In a grinding cell, the last motor of a robot's wrist stands out of its housing at the back. It needs a removable cover against grit.

- Seat: a flat round face, 168 mm across, with four M5 threads on a 150 circle, on the motor's two centre lines. A 1.6 mm seal with a 118 square opening lies between.
- Above the cover's own seat, the motor (100 square) stands 38.4 mm high and its plug 62.4. A 10 mm lead runs up one side, centred 48 from the middle.
- The cover swings 130° either way about an axis 76.6 below its seat. Beyond 100 mm from that axis it passes between stops 136 apart; the wall behind is 210 from the axis.
- Dry abrasive dust; no load but knocks.
- 24 a year.

Twenty-four a year won't pay for a die or a drawing tool, so I sand-cast the cap in aluminium A356, which also keeps weight off the wrist. The hood is a rounded square, 130 mm wide at its foot, which passes the stops with 3 mm on each side. Inside it is 118 square and 65 deep, and clears the plug by 2.6. Both surfaces have 2° of draft, so the wall stays about 6.4 thick up to a 7 mm roof.

The flange is 168 round and 8 thick. Its four 5.5 holes sit opposite the flats of the hood: at the corners the hollow reaches a radius of 75 and would break into them. Only the seat is milled, from cast stock, and it stays free of paint so that the seal lies flat.

The part in build123d (millimetres):

```python
"""Motor cap."""

import math
from collections import namedtuple
from functools import cache
from build123d import *

Facing = namedtuple("Facing", "on size stock hole", defaults=(6, 0))  # open face; hole: a middle with no metal in it
Shoulder = namedtuple("Shoulder", "on size stock boss")  # face round a spigot of diameter boss
BackFacing = namedtuple("BackFacing", "on below width boss size")  # back of a flange, cut from its front
Bore = namedtuple("Bore", "on size depth cored fit", defaults=(0, False))  # fit: H7, with a lead-in
Drilled = namedtuple("Drilled", "on at d depth pointed", defaults=(False,))
Reamed = namedtuple("Reamed", "on at d depth pointed", defaults=(False,))  # pointed: blind, and ending in the cone of a jobber drill
Tapped = namedtuple("Tapped", "on at d depth through", defaults=(False,))
PITCH = {3: 0.5, 4: 0.7, 5: 0.8, 6: 1, 8: 1.25, 10: 1.5, 12: 1.75, 16: 2, 20: 2.5, 24: 3}
CLEAR = {3: 3.4, 4: 4.5, 5: 5.5, 6: 6.6, 8: 9, 10: 11, 12: 13.5, 16: 17.5, 20: 22, 24: 26}
LEAD_IN = 1
STOCK = 3
X = Vector(1, 0, 0)
Z = Vector(0, 0, 1)
MIDDLE = [(0, 0)]


def on(normal, x=0, y=0, z=0):
    """The plane through a point. Its x is the piece's X (Y on a face that looks along X), reversed on faces that look along +Y or -X, and its y points up on upright faces."""
    return Plane((x, y, z), X if normal.Z else Z.cross(normal), normal)


def ring(d, count, start=0):
    return [(d / 2 * math.cos(a), d / 2 * math.sin(a)) for a in (math.radians(start + 360 * k / count) for k in range(count))]


def passing(tapped, plane, depth):
    """Clearance holes for the screws of a tapped pattern."""
    return Drilled(plane, tapped.at, CLEAR[tapped.d], depth)


COVER_FLANGE = 8
CAP_ROOM = (118, 118, 20)
TILT = 168
TILT_REAR = -75
CAP_SCREWS = Tapped(on(-X, TILT_REAR), ring(150, 4), 5, 12)
MOTOR_CAP_CUTS = [Facing(on(-Z), TILT + 6, 4, 90), passing(CAP_SCREWS, on(-Z), COVER_FLANGE)]


def outline(size, plane=Plane.XY, at=MIDDLE):
    with BuildSketch(plane) as sketch:
        with Locations(*at):
            if not isinstance(size, tuple):
                Circle(size / 2)
            elif len(size) == 2:
                Rectangle(*size)
            else:
                RectangleRounded(*size)
    return sketch.sketch


def figure(points, plane=Plane.XY):
    """A closed outline through (x, y) or (x, y, corner radius)."""
    with BuildSketch(plane) as sketch:
        corners = [p[:2] for p in points]
        clockwise = sum(a[0] * b[1] - b[0] * a[1] for a, b in zip(corners, corners[1:] + corners[:1])) < 0
        Polygon(*corners[::-1 if clockwise else 1], align=None)
        for x, y, radius in (p for p in points if len(p) > 2):
            fillet(sketch.vertices().sort_by_distance((x, y, 0))[0], radius)
    return sketch.sketch


def boss(size, z0, z1, plane=Plane.XY, at=MIDDLE, taper=0):
    extrude(outline(size, plane.offset(z0), at), z1 - z0, taper=taper)


def recess(size, z0, z1, plane=Plane.XY, at=MIDDLE, taper=0):
    extrude(outline(size, plane.offset(z0), at), z1 - z0, taper=taper, mode=Mode.SUBTRACT)


def turned(profile, plane=Plane.XY, mode=Mode.ADD):
    """Revolves (radius, z) or (radius, z, corner radius) about the plane's normal."""
    revolve(figure(profile, Plane(plane.origin, plane.x_dir, -plane.y_dir)), Axis(plane.origin, plane.z_dir), mode=mode)


def machine(cuts):
    for cut in cuts:
        if isinstance(cut, Facing):
            recess(cut.size, 0, cut.stock, cut.on)
        elif isinstance(cut, (Shoulder, BackFacing)):
            z0, z1 = (0, cut.stock) if isinstance(cut, Shoulder) else (-cut.below - cut.width, -cut.below)
            turned([(cut.boss / 2, z0), (cut.size / 2, z0), (cut.size / 2, z1), (cut.boss / 2, z1)], cut.on, Mode.SUBTRACT)
        elif isinstance(cut, Bore) and cut.fit:
            r = cut.size / 2
            turned([(0, 0), (r + LEAD_IN, 0), (r, -LEAD_IN), (r, -cut.depth), (0, -cut.depth)], cut.on, Mode.SUBTRACT)
        elif isinstance(cut, Bore):
            recess(cut.size, -cut.depth, 0, cut.on)
        elif isinstance(cut, Tapped) and not cut.through:
            recess(cut.d, -cut.depth, 0, cut.on, cut.at)
            recess(round(cut.d - PITCH[cut.d], 1), -cut.depth - 2 * PITCH[cut.d], 0, cut.on, cut.at)
        elif isinstance(cut, (Drilled, Reamed)) and cut.pointed:
            for spot in cut.at:
                turned([(0, 0), (cut.d / 2, 0), (cut.d / 2, -cut.depth - 1), (0, -cut.depth - 1 - 0.3 * cut.d)], Plane(cut.on.location * Pos(*spot)), Mode.SUBTRACT)
        else:
            recess(cut.d, -cut.depth, 0, cut.on, cut.at)
            if isinstance(cut, Reamed):
                recess(round(cut.d) - (0.2 if cut.d < 13 else 0.5), -cut.depth - 1, 0, cut.on, cut.at)


@cache
def motor_cap_outside():
    with BuildPart() as cap:
        boss(TILT, -STOCK, COVER_FLANGE, taper=2)
        boss((130, 130, 26), COVER_FLANGE, 72, taper=2)
        fillet(cap.edges().group_by(Axis.Z)[-1], 9)
    return cap.part


@cache
def motor_cap_rooms():
    with BuildPart() as room:
        boss(CAP_ROOM, -STOCK, 65, taper=2)
        fillet(room.edges().group_by(Axis.Z)[-1], 3)
    return room.part


with BuildPart() as cap:
    add(motor_cap_outside())
    add(motor_cap_rooms(), mode=Mode.SUBTRACT)
    machine(MOTOR_CAP_CUTS)

result = cap.part
```
